This part centres two unlike vacuum flanges, sets the gap between them and carries their O-ring. Heights are measured from the NW32 flange's face, on the common axis.

- NW32 flange: face at 0, with a recess 34.2 mm across and 2.5 deep, going down.
- NW40 flange: face at 3.9, with a recess 41.2 across and 2.5 deep, going up. Both faces are flat and 55 across. Recess edges may be sharp.
- O-ring: 42 inside, 5 cord, FKM. Its cord centre lies on a 48 mm circle at height 1.95. It goes on by hand with at most 10% stretch and must stay on when handled.
- Both flanges must be centred, within 0.4 of each other, before they touch the rubber.
- A straight passage of 32, within 0.1.
- Clamping load up to 3.2 kN, none of it on the recess floors.
- Vacuum to 1e-7 mbar, bakes at 130 °C, repeated handling and isopropanol wiping.
- 3,000 a year, in a few lots.

Every interface is round and shares one axis, so the ring is turned from 304 stainless tube in one chucking. The steel bears the bakes and resists knocks better than aluminium.

A 3.9 web takes the clamp load. Lips of 41 and 34, up to 0.06 under size, leave 0.20 to 0.26 of play. They are 2.05 high: 0.45 short of the recess floors, yet well past the rubber, which stands 0.55 beyond the web. Their roots are R0.1, equal to the radial gap, so a centred sharp-edged flange still lies flat.

The O-ring's position puts the seat root at 43, which keeps 2.4% stretch in the rubber. The seat has the cord's radius, 2.5. The web's 44.2 rim stands 0.6 above the root to retain the O-ring and asks for 5.2% stretch on the way in. Its corners are rounded to R0.2 to spare the rubber.

The bore runs straight through at 32. Chamfers of 0.2 break the edges of both lip ends.

The part in build123d (millimetres):

```python
"""Carrier ring. Origin in the middle of the web, large lip up."""

from build123d import *

BORE = 32               # nominal bore of the smaller flange, straight through
HEIGHT = 8
LARGE_LIP_D = 41        # enters the 41.2 x 2.5 recess of a KF40 flange, ISO 2861
SMALL_LIP_D = 34        # enters the 34.2 x 2.5 recess of a KF32 flange, DIN 28403
WEB_T = 3.9             # metal stop between the two flange faces, ISO 2861
WEB_D = 44.2
RIM_R = 0.2             # on both corners of the web, over which the O-ring is stretched
SEAT_D = 43             # root of the concave seat, which keeps the O-ring stretched
EDGE_BREAK = 0.2
ROOT_R = 0.1            # at most, at the foot of each lip: it ends within the mouth of the flange's recess
LIP_H = (HEIGHT - WEB_T) / 2
CORD = 5
CORD_CENTRE_R = (SEAT_D + CORD) / 2

with BuildPart() as carrier:
    Cylinder(WEB_D / 2, WEB_T)
    fillet(carrier.edges().filter_by(GeomType.CIRCLE), RIM_R)
    # A pilot lip on each side of the web
    for side, lip_d in ((Plane.XY, LARGE_LIP_D), (Plane.YX, SMALL_LIP_D)):
        with BuildSketch(side.offset(WEB_T / 2)):
            Circle(lip_d / 2)
        extrude(amount=LIP_H)
        circles = carrier.edges().filter_by(GeomType.CIRCLE).group_by(Axis((0, 0, 0), side.z_dir))
        fillet(circles[-2].sort_by(SortBy.RADIUS)[0], ROOT_R)
    Hole(BORE / 2)
    # Lead-in on both lips and both mouths of the bore
    ends = carrier.faces().sort_by(Axis.Z)
    chamfer(ends[0].edges() + ends[-1].edges(), EDGE_BREAK)
    # Seat with the cord's radius, leaving a narrow land beside each stop face
    Torus(CORD_CENTRE_R, CORD / 2, mode=Mode.SUBTRACT)

result = carrier.part
```
